- Function: turned 90 degrees by a handle, it hooks behind a cabinet's flange and pulls the door onto its gasket.
- Datum: the handle's spindle axis, and the spindle's shoulder on which this part seats; depths run backwards from it.
- Spindle end: 11 mm square, 14 over rounded corners, 3.7 long, with an M6 thread in its end.
- Flange: rear face at depth 8, flat from 44.5 from the axis; the cabinet's side wall is at 66.5.
- Before the gasket is squeezed, the flange stands 2.2 deeper.
- Two fixed ribs, 12.05 from the axis, stop its flanks at both ends of the turn. Seen from the front, it shuts clockwise.
- Load: 150 N at the flange, pushing it backwards.
- Indoors, hand operated.
- Two per cabinet, 6,000 a year.

The flange lies 8 mm behind the shoulder, so the arm is cranked by 8. I make it from 4 mm S235 in a progressive die, zinc plated. At 4 mm the spindle's square ends 0.3 short of the back, so a screw and washer clamp the cam and not the spindle.

The arm is 24 wide, which puts its flanks 12 from the axis, just inside the ribs. It reaches 54 and laps the flat of the flange by 9.5. A side wing bends back 3 mm over 8, about 20 degrees. That is more than the 2.2 mm of squeeze, so it rides behind the flange and draws the door in. Its corner swings at a radius of 59, clear of the wall.

The weakest section is beside the square hole. With the load at the very tip it sees 150 x 49.6 / 34.3 mm³ = 217 MPa, just under the yield of 235.

The part in FreeCAD (millimetres):

```python
"""Cam. The origin is on the spindle's axis, at its shoulder; z points forward, so depths are negative."""

import math

import FreeCAD as App
import Part
from FreeCAD import Vector

T = 1.5  # the cabinet's sheet
FRONT = 24  # from the door's face back to the front of the cabinet's flange
HUB_END = -17  # the back of the spindle's bearing, from the door's face
SPINDLE_D = 15
SQUARE = 11
LEAD_IN = 0.5
DRIVE_D = SPINDLE_D - 2 * LEAD_IN  # over the square's rounded corners
CAM_L, CAM_W, CAM_T, CAM_Z = 54, 24, 4, HUB_END - 0.5  # CAM_Z is the spindle's shoulder, from the door's face, with 0.5 of end float


def rounded(points, radii):
    """Edges of an open line through the points, with an arc at each corner."""
    edges, start = [], points[0]
    for a, p, b, r in zip(points, points[1:], points[2:], radii):
        u, v = (a - p).normalize(), (b - p).normalize()
        half = u.getAngle(v) / 2
        first = p + u * (r / math.tan(half))
        middle = p + (u + v).normalize() * (r / math.sin(half) - r)
        last = p + v * (r / math.tan(half))
        edges.append(Part.LineSegment(start, first).toShape())
        edges.append(Part.Arc(first, middle, last).toShape())
        start = last
    edges.append(Part.LineSegment(start, points[-1]).toShape())
    return edges


def folded(path, t, r):
    """Section of a bent sheet: the path is one face, and the metal lies to its left."""
    points = [Vector(x, y, 0) for x, y in path]
    normals = [Vector(a.y - b.y, b.x - a.x, 0).normalize() for a, b in zip(points, points[1:])]
    pairs = list(zip(normals[:1] + normals, normals + normals[-1:]))
    others = [p + (a + b) * (t / (1 + a.dot(b))) for p, (a, b) in zip(points, pairs)]
    left = [a.cross(b).z > 0 for a, b in pairs[1:-1]]
    edges = rounded(points, [r + t if bend else r for bend in left])
    edges.append(Part.LineSegment(points[-1], others[-1]).toShape())
    edges += rounded(others[::-1], [r if bend else r + t for bend in left[::-1]])
    edges.append(Part.LineSegment(others[0], points[0]).toShape())
    return Part.Face(Part.Wire(edges))


crank = FRONT + T + CAM_Z  # the tip bears on the back of the cabinet's flange

w = CAM_W / 2
corner = 3
d = corner * (1 - math.sqrt(0.5))
plan = Part.Wire([
    Part.Arc(Vector(0, -w, 0), Vector(w, 0, 0), Vector(0, w, 0)).toShape(),
    Part.LineSegment(Vector(0, w, 0), Vector(-CAM_L, w, 0)).toShape(),
    Part.LineSegment(Vector(-CAM_L, w, 0), Vector(-CAM_L, corner - w, 0)).toShape(),
    Part.Arc(
        Vector(-CAM_L, corner - w, 0), Vector(d - CAM_L, d - w, 0), Vector(corner - CAM_L, -w, 0)
    ).toShape(),
    Part.LineSegment(Vector(corner - CAM_L, -w, 0), Vector(0, -w, 0)).toShape(),
])
cam = Part.Face(plan).extrude(Vector(0, 0, -crank - CAM_T))

side = folded([(CAM_W, 0), (-22, 0), (-22 - crank, -crank), (-CAM_L, -crank)], CAM_T, CAM_T)
side.Placement = App.Placement(Vector(0, CAM_W, 0), App.Rotation(Vector(1, 0, 0), 90))
cam = cam.common(side.extrude(Vector(0, -2 * CAM_W, 0)))

wing = folded([(CAM_W / 2 + 11, -crank - 3), (CAM_W / 2 + 3, -crank), (0, -crank)], CAM_T, CAM_T)
wing.Placement = App.Placement(Vector(-CAM_L, 0, 0), App.Rotation(Vector(1, 1, 1), 120))
cam = cam.fuse(wing.extrude(Vector(16, 0, 0))).removeSplitter()  # lead-in ramp of 20 degrees

square = SQUARE + 0.15
drive = Part.makeBox(square, square, CAM_T, Vector(-square / 2, -square / 2, -CAM_T))
drive = drive.common(Part.makeCylinder(DRIVE_D / 2 + 0.1, CAM_T, Vector(0, 0, -CAM_T)))
cam = cam.cut(drive)

result = cam
Part.show(result)
```
